A robot's seat hangs on a bridge that hinges at one end. The free leg comes down between two upright cradle plates on the other rail, and has to find its way in even when the seat is swung down carelessly.

- Leg: steel tube, 40 mm along the robot and 20 mm across, open at the bottom, 12 mm above the rail.
- Gap between the cradle plates: 42 mm, centred on the leg. A cross pin above carries the seat's load, so this part takes only side knocks.
- The hinge stands on a saddle, which is pinned to its rail and lifts off with the seat. Play in both lets the leg stray up to 5.5 mm along the robot.
- An inductive switch, 5 mm wide, stands under the leg with its face 3.5 mm above the rail. It must see the seat at a gap of 0.5 mm.
- The tube's end must be closed.
- 20 a year.

A small steel wedge on the end of the leg closes the tube, leads it in and gives the switch something to see. An inductive switch needs metal, and S235 can be welded to the tube.

It is sawn from flat bar, 40 × 20 mm at the top like the tube, and 8 mm high. That brings its underside to 4 mm above the rail, 0.5 mm over the switch.

Both ends are bevelled at 45 degrees, so the bottom is 24 mm long. In a gap of 42 mm the wedge still enters when it is 9 mm off centre. The leg strays 5.5 mm at most, so 3.5 mm are left in hand. A plain end, 40 mm long, would catch on a plate once it was more than 1 mm off.

The flat of 24 × 20 mm covers the whole face of the switch. Two saw cuts make the bevels. The weld to the tube is ground flush at the two bevelled ends, where the leg has only 1 mm to each plate, and the part is powder coated with the welded seat.

The part in CadQuery (millimetres):

```python
"""Seat foot. x runs along the robot and z up; the origin is the middle of the top face, 12 mm above the rail."""

import math
import cadquery as cq

BRIDGE_W = 40
BRIDGE_H = 20
SEAT_FOOT_H, SEAT_FOOT_LEAN = 8, 45  # a wedge leads the free leg between the cradles from 9 mm off; saddle and hinge let it stray 5.5
SIDE = "XZ"


def tan(degrees):
    return math.tan(math.radians(degrees))


half, run = BRIDGE_W / 2, SEAT_FOOT_H * tan(SEAT_FOOT_LEAN)
foot = (
    cq.Workplane(SIDE)
    .polyline([(run - half, -SEAT_FOOT_H), (half - run, -SEAT_FOOT_H), (half, 0), (-half, 0)])
    .close()
    .extrude(BRIDGE_H / 2, both=True)
)

result = foot
```
